- Leads 510 m³/h of air into the eye of a blower wheel.
- Datum: wheel axis, on the front face of the blower casing. z points out of the casing.
- The casing has a 206 hole, through which the wheel is fitted. Three M5 threads lie round it on a 225 circle.
- The wheel's eye is 164 across. Its front ring begins at z = -8.2, and its blades stand outside a 165 circle behind that.
- A flat finger guard, 240 across, lies on this part and shares its three screws.
- The wheel turns at 2800 rpm and must never touch.
- Indoor air, before the fine filter.
- 240 a year, no press tools.

A short round throat with a flange is a natural spinning. I make it from 1 mm aluminium 5052, which forms easily and needs no paint in dry indoor air.

The throat has a bore of 156 and is 158 outside, so it enters the 164 eye with 3 mm all round. That is room for run-out of wheel and spinning. The price is some air leaking back: the ring gap is 1520 mm², 8% of the bore.

It reaches 13 into the casing, 4.8 past the front of the wheel's ring, so the air is delivered inside the eye and not in front of it. A 9 mm radius on the air side turns the flow in from the flange.

The flange is 240 across, to match the guard, and laps the 206 hole by 17. Three 5.5 holes on the 225 circle are drilled after spinning.

CAD program (FreeCAD, mm):

```python
"""Inlet bell. Leads the air into the wheel's eye"""

import math
import FreeCAD as App
import Part
from FreeCAD import Vector

CLEAR = {3: 3.4, 4: 4.5, 5: 5.5, 6: 6.6, 8: 9}


def polar(radius, degrees):
    return radius * math.cos(math.radians(degrees)), radius * math.sin(math.radians(degrees))


def ring(count, diameter, start=0):
    return [polar(diameter / 2, start + 360 * k / count) for k in range(count)]


SPUN = 1
BELL_BORE, BELL_D, BELL_DEPTH = 156, 240, 13
BELL_SCREWS = ring(3, 225)
BEND = 8  # inside radius of the bend

# Section of the spun sheet in the XZ plane, both faces of the bend about one centre
outer, inner = BELL_D / 2, BELL_BORE / 2
bend_x, bend_z = inner + SPUN + BEND, -BEND


def bend(radius):
    """Quarter arc from the flange down into the throat."""
    x, z = polar(radius, 135)
    return Part.Arc(
        Vector(bend_x, 0, bend_z + radius),
        Vector(bend_x + x, 0, bend_z + z),
        Vector(bend_x - radius, 0, bend_z),
    ).toShape()


section = Part.Wire([
    Part.makeLine(Vector(outer, 0, SPUN), Vector(bend_x, 0, SPUN)),
    bend(BEND + SPUN),
    Part.makeLine(Vector(inner, 0, bend_z), Vector(inner, 0, -BELL_DEPTH)),
    Part.makeLine(Vector(inner, 0, -BELL_DEPTH), Vector(inner + SPUN, 0, -BELL_DEPTH)),
    Part.makeLine(Vector(inner + SPUN, 0, -BELL_DEPTH), Vector(inner + SPUN, 0, bend_z)),
    bend(BEND),
    Part.makeLine(Vector(bend_x, 0, 0), Vector(outer, 0, 0)),
    Part.makeLine(Vector(outer, 0, 0), Vector(outer, 0, SPUN)),
])
bell = Part.Face(section).revolve(Vector(0, 0, 0), Vector(0, 0, 1), 360)

for x, y in BELL_SCREWS:
    bell = bell.cut(Part.makeCylinder(CLEAR[5] / 2, SPUN + 2, Vector(x, y, -1)))

result = bell
Part.show(result)
```
